Inside the right wall of a slope mower's body, two deck-lift levers turn on 15.95 mm sleeves that are clamped to the wall and stick out inward, and this part gives each sleeve its second support. Measured from the front sleeve's axis, the sleeves lie at x 0 and x 293 to the rear on one level, each lever pushes across its sleeve with up to 2,500 N at 57.5 mm from the wall's inner face, and the levers' running faces start 41.5 mm from that face. The part also carries an actuator's bracket at x 194, on a seat 16 mm above the sleeves, and joins a cross tube at x -57 and, from x -35 to 393, a 4 mm strip that runs level to the wall with its underside 24 mm below the sleeves' axes, while a drive motor blocks the space behind x 424; 500 are needed a year, for outdoor use.

The sleeves need a support well away from the wall, and the actuator needs a flat seat above them. A 40 × 40 × 4 mm angle in S235 gives both. One leg lies level and reaches the wall; the other hangs down 40 mm inboard, 1.5 mm short of the levers' faces.

Sawing 450 mm of stock angle and drilling two 16 mm holes is all the shaping it needs. The holes lie 16 mm below the top face, so the bracket's seat comes at the right height.

With the wall and the hanging leg 40 mm apart between centres, the leg takes 2,500 × 59.5 / 40 = 3,700 N. On 16 × 4 mm of bearing area that is 58 MPa, low for S235. Acting 38 mm from the wall, the same force would bend the level leg, which is only 4 mm thick; the strip below closes rail and wall to a box that carries it, so the rail mustn't be loaded before the strip is welded in. The rail starts at the cross tube and ends 31 mm short of the motor's space. It is welded in and powder coated with the frame, with both 16 mm holes plugged: the sleeves have only 0.05 mm of play there, and a coat of some 0.08 mm all round would take 0.16 mm off the bore.

The model, in FreeCAD:

```python
"""Right rail. x runs to the rear, with the front sleeve's axis at x -303; y runs outward from the hanging leg's inboard face to the wall at 40; z runs up from the top face, with the sleeves at -16."""

import FreeCAD as App
import Part
from FreeCAD import Vector

PLATE = 4
SECTION = 40
RAIL_TOP = 320
RAIL_TO = 90
MEMBERS = [(-380, 300), (305, 296)]  # front and rear cross member
RAIL_FROM = MEMBERS[0][0] + SECTION / 2
PIVOT_X = (-303, -10)
PIVOT_Z = 304
HUB_BUSH = (16, 18, 12, 24)

side = 1

corners = [(0, 0), (side * SECTION, 0), (side * SECTION, -PLATE), (side * PLATE, -PLATE), (side * PLATE, -SECTION), (0, -SECTION)]
profile = Part.makePolygon([Vector(RAIL_FROM, y, z) for y, z in corners + corners[:1]])
angle = Part.Face(profile).extrude(Vector(RAIL_TO - RAIL_FROM, 0, 0))

for x in PIVOT_X:
    hole = Part.makeCylinder(HUB_BUSH[0] / 2, 3 * PLATE, Vector(x, -PLATE, PIVOT_Z - RAIL_TOP), Vector(0, 1, 0))
    angle = angle.cut(hole)

result = angle
Part.show(result)
```
